- The hinge barrel of a clamping jaw, turning on a fixed 24.9 mm pin.
- Datum: its middle, measured along the axis.
- Fixed plates of the rake stand at ±81.5. Leave 4 to 5 mm at each end for weld scatter, taken up by 45 mm shims.
- Two 10 mm jaw plates, centred at ±41, are welded round it. Their edge is 38 mm from the axis, and at least 12 mm of plate must remain outside the hole, which is 1 mm larger than the sleeve.
- Bushes: two hardened slit bushes, 32 mm outside and 20 mm long, near the ends, replaceable. They must sit at least 8 mm in from the rake's plates, where the pin's hardening begins.
- Grease: one M6 nipple.
- Load: 57 kN across the axis.
- Mud and rain. Make 1,000 a year.

Being welded in, the sleeve is plain S355, turned from heavy tube; the bushes supply the hard running surface. A length of 154 mm leaves 4.5 mm at each end.

The plates allow a 51 mm hole, so the outside is 50 mm. Each bush carries 28.5 kN, 18 mm outside the middle of the plate that supports it, which bends the sleeve at about 50 MPa.

The seats are 32 mm to H8 and 28 mm deep. The 20 mm bush therefore sits 8 mm inside the end, with a collar of grease outside it. With the sleeve centred, that is 12.5 mm from the rake's plate. Weld scatter can bring one end 4 mm nearer to its plate, and the bush there to 8.5 mm; with 24 mm seats it would be at 4.5 mm, 3.5 mm short of the 8 mm it needs. Being 8 mm inside the end, each bush runs on the hard part of the pin wherever the sleeve lies. Between the seats the bore is 30 mm: it clears the pin, holds grease and gives the bushes a shoulder to stop on.

Both ends are alike and are turned with the same program. All end edges have 1 mm chamfers, which lead the bushes in. A radial hole in the middle is tapped M6 for the nipple.

The part in CadQuery (millimetres):

```python
"""Sleeve. The jaw has two, welded in on one mandrel, whose collars set them along the hinge."""

import cadquery as cq

PLATE = 10
END_PLAY = 4.5
SLEEVE_D, SLEEVE_BORE, SLEEVE_CHAMFER = 50, 30, 1
BUSH_D = 32
BUSH_L = 20
SEAT_L = BUSH_L + 8  # sunk behind a collar of grease, so that it always runs on the hard part of the pin
NIPPLE_D = 6
TINE_PITCH = 173
BAY_W = TINE_PITCH - PLATE
SLEEVE_L = BAY_W - 2 * END_PLAY

sleeve = (
    cq.Workplane("XY")
    .cylinder(SLEEVE_L, SLEEVE_D / 2)
    # H8 seats for the bushes
    .faces(">Z").workplane().cboreHole(SLEEVE_BORE, BUSH_D, SEAT_L)
    .faces("<Z").workplane().hole(BUSH_D, SEAT_L)
    .faces("<Z or >Z").edges().chamfer(SLEEVE_CHAMFER)
)

# M6 for the grease nipple
nipple = cq.Workplane("YZ").circle(NIPPLE_D / 2).extrude(SLEEVE_D / 2)

result = sleeve.cut(nipple)
```
